You have the fixed inner leg of a telescopic motorcycle fork, two a machine, 4,000 a year.

Datum is the underside of the lower yoke, measured along the leg.
- Two yokes clamp it in 30 mm bores. The top yoke's upper face is 234 mm above the datum, and the leg ends flush with it.
- An aluminium slider with a 30 mm bore and an oil seal runs on it.
- Inside are a 22 mm coil spring and a damper head of 23.6 mm.
- A cap screws into the top and a bush into the foot, both M25 x 1, with 16 and 14 mm of thread. The bush adds a 4 mm flange below the leg.
- At ride height the slider's floor is 427 mm below the datum. After 90 mm of travel it must meet that flange.

A pothole pushes 675 N across the leg, 472 mm below the datum. A rubber gaiter covers the sliding part, but some fine grit gets in.

The foot lies 427 - 90 - 4 = 333 mm below the datum, so the leg is 333 + 234 = 567 mm long.

Outside it is 29.94 mm, a running fit in the slider. The bore is 24 mm, which clears the spring and leaves 0.2 mm all round the damper head for oil to pass. Bending peaks at the lower yoke: 675 x 472 = 319 N·m on 1,547 mm³, or 206 MPa. Drawn C45 tube carries this.

Both ends are the same, with 20 mm of M25 x 1 thread, so the leg can't be fitted upside down. The threads sit away from the most bent section.

The outside has no step or groove. It can therefore be ground centreless in one pass and hard chromed, which gives the seal a smooth face and resists the grit. Small chamfers at the ends help it through the seal's lip.

CAD program (FreeCAD, mm):

```python
"""Stanchion. z = 0 is its foot, 333 mm below the datum, and z runs up the leg.

SLIDER_FLOOR, TOP_YOKE, STANCHION_FOOT and FORK_TOP are heights above the wheel axle, which is 472 mm below the datum.
"""

import FreeCAD as App
import Part
from FreeCAD import Vector

EDGE = 0.5
BUMP = 90
STANCHION_D, STANCHION_BORE, STANCHION_THREAD = 29.94, 24, (25, 20)
SLIDER_FLOOR = 45
TOP_YOKE = 680
YOKE_T = 26
FORK_BUSH = [(29.5, 4), (25, 14)]
STANCHION_FOOT, FORK_TOP = SLIDER_FLOOR + BUMP + FORK_BUSH[0][1], TOP_YOKE + YOKE_T

length = FORK_TOP - STANCHION_FOOT

result = Part.makeCylinder(STANCHION_D / 2, length)
rims = [e for e in result.Edges if isinstance(e.Curve, Part.Circle)]
result = result.makeChamfer(EDGE, rims)
result = result.cut(Part.makeCylinder(STANCHION_BORE / 2, length))

thread_d, thread_depth = STANCHION_THREAD
for z in (length - thread_depth, 0):
    result = result.cut(Part.makeCylinder(thread_d / 2, thread_depth, Vector(0, 0, z)))

Part.show(result)
```
